- The part holds the rear edge of a drone's parachute hatch. When the front is thrown up, the hatch must turn about this edge and come free at 75°.
- Datum: the hatch's rear edge, on its inner face; forward and up are positive.
- Fixed seat: a lip that reaches 2.2 mm ahead of the datum, underside at -3.6, between cheeks 20.6 mm apart.
- Hatch: 0.8 mm polycarbonate, gently crowned. It mustn't be drilled.
- A stiffening tube, 14 mm across, starts 33 mm ahead with its axis at -6.5, and must be held.
- A lanyard of 1.5 mm cord ties on near 24 mm ahead. It pulls with about 20 N.
- Wind and seals lift this edge with up to 20 N.
- Needed: 200 a year.

Turning and then letting go suggests an open hook instead of a hinge with a pin. The hook is part of a ring about the datum, 4.4 to 7.6 mm in radius and 20 mm wide. It passes under the lip and ends 4.5 mm behind the datum, with 0.15 mm of play. As the hatch turns, the tip swings out from under the lip. At 20 N the hook sees only about 5 MPa.

A foot 36 mm wide and 1.9 thick follows the hatch's crown and spreads the glue. A socket with a 14.2 mm bore, 20 deep, takes the tube. A 4 mm web ties hook and socket together, and its 4 mm hole takes the lanyard.

All this in one piece, at 200 a year, suits sintered PA12.

The model, in build123d:

```python
"""Hatch tongue. A short hook round the hatch's rear edge, with a foot that is bonded under the hatch, an eye for the lanyard and a socket for the spine."""

import functools
import math
from build123d import *

BOND = 0.1
UPPER = 1
NOSE_Y = 824
FUSELAGE = [(0, 45, 45, 45, 2, 2), (60, 46.5, 46, 48, 2, 2), (135, 54, 49, 64, 2.05, 2.1), (214, 68, 53, 88, 2.1, 2.2),
            (287, 82, 56, 103, 2.15, 2.7), (380, 90, 59, 106, 2.2, 2.9), (470, 92, 60, 106, 2.2, 3), (560, 88, 59, 106, 2.3, 3),
            (650, 81, 57, 104, 2.4, 3), (740, 71, 53, 91, 2.4, 2.5), (NOSE_Y, 61, 47, 72, 2, 2)]
HATCH = [(189, 39), (240, 50), (300, 59), (408, 66), (500, 64), (620, 56), (700, 45), (740, 37)]  # y, half width
HATCH_PLAY = 0.2
HATCH_BULGE = 8
SPINE_D = 14
SPINE_Z = 45
SPINE_YS = (214, 696)
SPINE_SEAT = (20, 1.2)
SPINE_PLAY = 0.1
TONGUE_W = 20
TONGUE_RS = (4.4, 7.6)
TONGUE_TIP = 4.5
TONGUE_FOOT = (36, 30)
SEAT_DEPTH = 3.6
ON_FACE = (Align.CENTER, Align.CENTER, Align.MIN)


def polar(radius, angle):
    return radius * math.cos(math.radians(angle)), radius * math.sin(math.radians(angle))


def frame(origin, x=(1, 0, 0), z=(0, 0, 1)):
    z = Vector(z).normalized()
    return Plane(origin, x_dir=Vector(x) - z * Vector(x).dot(z), z_dir=z).location


def across(y, z=0):
    """Upright across the fuselage: own x to the right, own y up, own z aft."""
    return frame((0, y, z), z=(0, -1, 0))


def seen_from(place, shape):
    return shape.moved(place.inverse())


def spot(place, *point):
    return (place * Location(point)).position


def row_at(y):
    """The fuselage's row at y, on curves that pass through the given rows and never overshoot them."""
    rates = [[(v - u) / (b[0] - a[0]) for u, v in zip(a, b)] for a, b in zip(FUSELAGE, FUSELAGE[1:])]
    slopes = [rates[0], *([2 * p * q / (p + q) if p * q > 0 else 0 for p, q in zip(a, b)] for a, b in zip(rates, rates[1:])), rates[-1]]
    k = max([0] + [i for i, row in enumerate(FUSELAGE[:-1]) if row[0] <= y])
    h = FUSELAGE[k + 1][0] - FUSELAGE[k][0]
    t = (y - FUSELAGE[k][0]) / h
    return [(1 + 2 * t) * (1 - t) ** 2 * a + t * (1 - t) ** 2 * h * p + t * t * (3 - 2 * t) * b + t * t * (t - 1) * h * q
            for a, b, p, q in zip(FUSELAGE[k], FUSELAGE[k + 1], slopes[k], slopes[k + 1])]


def hull_z(x, y, side):
    _, half, high, deep, n_up, n_down = row_at(y)
    size, n = (high, n_up) if side == UPPER else (deep, n_down)
    return side * size * (1 - (abs(x) / half) ** n) ** (1 / n)


HATCH_REAR = HATCH[0][0] - HATCH_BULGE
HATCH_AXIS = Location((0, HATCH_REAR, round(hull_z(0, HATCH_REAR, UPPER) + HATCH_PLAY, 2)))


def shut(edge, side, past):
    """Closes half a section along the chord plane."""
    first, last = edge @ 0, edge @ 1
    feet = [Vector(p.X, p.Y, -side * past) for p in (last, first)]
    corners = [last, *(f for f, p in zip(feet, (last, first)) if (f - p).length > 1e-6), first]
    return Wire([edge, *(Edge.make_line(p, q) for p, q in zip(corners, corners[1:]))])


def hoop(row, side, wall=0.0):
    """Half the fuselage's section, from right to left."""
    y, half, high, deep, n_up, n_down = row
    size, n = (high, n_up) if side == UPPER else (deep, n_down)
    rays = [polar(1, 15 * k) for k in range(13)]
    reach = [(abs(c) ** n + abs(s) ** n) ** (-1 / n) for c, s in rays]
    points = [Vector((half - wall) * r * c, y, side * (size - wall) * r * s) for (c, s), r in zip(rays, reach)]
    way = Vector(0, 0, side * size * math.pi / 12)
    return Edge.make_spline(points, [way, -way], parameters=list(range(13)), scale=False)


@functools.cache
def fuselage(side, wall=0.0, past=0.0):
    hull = Solid.make_loft([shut(hoop(row_at(-3 + (NOSE_Y + 6) * k / 40), side, wall), side, past) for k in range(41)])
    return hull if past else hull.split(Plane.XZ, Keep.BOTTOM).split(Plane.XZ.offset(-NOSE_Y), Keep.TOP)


def block(x0, x1, y0, y1, z0, z1):
    return Solid.make_box(x1 - x0, y1 - y0, z1 - z0, Plane((x0, y0, z0)))


def deck_shell(outer, inner, region):
    """What lies within region between two depths under the top of the fuselage."""
    return (fuselage(UPPER, outer, 2) & region).cut(fuselage(UPPER, inner, 3))


def spine_socket(mouth, floor):
    """A blind socket for the spine, with a web up to the hatch."""
    (y0, y1), r, wall = sorted((mouth, floor + math.copysign(2, floor - mouth))), SPINE_D / 2 + SPINE_PLAY, SPINE_SEAT[1]
    with BuildPart() as socket:
        with BuildSketch(Plane(across(y1, SPINE_Z))):
            Circle(r + wall)
            Rectangle(r, 3 * r, align=(Align.CENTER, Align.MIN))
        extrude(amount=y1 - y0)
        with Locations(across(max(mouth, floor), SPINE_Z)):
            Cylinder(r, abs(mouth - floor), align=ON_FACE, mode=Mode.SUBTRACT)
    return socket.part


LANYARD_EYE = (TONGUE_FOOT[1] - 6, -4.5)  # ahead of and below the hatch's rear edge

(inner, outer), (width, length) = TONGUE_RS, TONGUE_FOOT
with BuildPart() as tongue:
    with BuildSketch(Plane.YZ):
        Circle(outer)
        Circle(inner, mode=Mode.SUBTRACT)
        Polygon((-TONGUE_TIP, -SEAT_DEPTH - 0.15), (-TONGUE_TIP, -outer - 1), (outer + 1, -outer - 1), (outer + 1, 3), (0, 3), (0, -SEAT_DEPTH - 0.15), align=None, mode=Mode.INTERSECT)
        Polygon((outer - 2, -4), (outer + 6, -1), (outer + 6, 3), (outer - 2, 3), align=None)
    extrude(amount=TONGUE_W / 2, both=True)
    with BuildSketch(Plane.YZ):
        end = spot(HATCH_AXIS.inverse(), 0, SPINE_YS[0] - 1, SPINE_Z - SPINE_D / 2)
        Polygon((outer - 2, -4), (end.Y, end.Z), (end.Y, 3), (outer - 2, 3), align=None)
        with Locations(LANYARD_EYE):
            Circle(2, mode=Mode.SUBTRACT)
    extrude(amount=2, both=True)
    add(seen_from(HATCH_AXIS, spine_socket(SPINE_YS[0] + SPINE_SEAT[0], SPINE_YS[0])))
    add(seen_from(HATCH_AXIS, deck_shell(-3, 1.8, block(-width / 2, width / 2, HATCH_REAR + outer + 1, HATCH_REAR + length + 1, 30, 80))))
    add(seen_from(HATCH_AXIS, fuselage(UPPER, BOND - HATCH_PLAY, 3)), mode=Mode.INTERSECT)

result = tongue.part
```
